The flat lid of our gas-filled switch tank must stay elastic up to 0.5 bar, when a safety disc bursts. Please design the stiffener that is welded under it; each lid has two, so we need 4,000 a year. The lid is 4 mm plain steel and rests on a rim whose inner edges are 418 mm apart along the stiffener and 438 mm apart across it. Studs on the rim hold it down, in rows 450 mm apart along the stiffener and 468 mm apart across it. The stiffeners run 75 mm either side of the lid's centre line. Live pin ends sit 21 mm to the side of each stiffener's centre plane and 67 mm below the lid's underside, and others 38.7 mm to the side and 47.7 mm below. Keep 40 mm of gas to them. The inside is dry; the lid is painted after welding.

The pressure lifts the lid off the rim, so the studs hold it. The rib carries the pressure on a strip of lid about 155 mm wide: 0.05 MPa × 155 mm = 7.75 N/mm. Over the 450 mm between the studs that bends it with about 196 N m. A flat bar on edge, 25 mm high and 4 mm thick, working with 100 mm of the lid, sees about 210 MPa. S235 yields at 235 MPa, so it stays elastic, with about a tenth in hand.

The height also suits the live pins. A 25 mm rib leaves about 46 mm of gas to the lower ones and 43 mm to the upper ones, and one much over 32 mm would break the 40 mm rule.

The rib is 400 mm long, so each end stops 9 mm short of the rim and the lid can settle on its gasket. The free corners have a 20 mm radius. They leave 5 mm of height at the ends, so the stiffness fades out before the weld stops. A flat profile like this is laser-cut from the same 4 mm gauge as the lid, in a steel that welds to it readily.

The model, in CadQuery:

```python
"""Lid rib. y = 0 is the edge that is welded to the lid's underside, and +y points down into the tank."""

import cadquery as cq

RIB_H = 25
RIB_T = 4
LID_RIB_L = 400

length = LID_RIB_L

result = (
    cq.Workplane("XY")
    .box(length, RIB_H, RIB_T, centered=(True, False, True))
    .edges("|Z and >Y")
    .fillet(20)
)
```
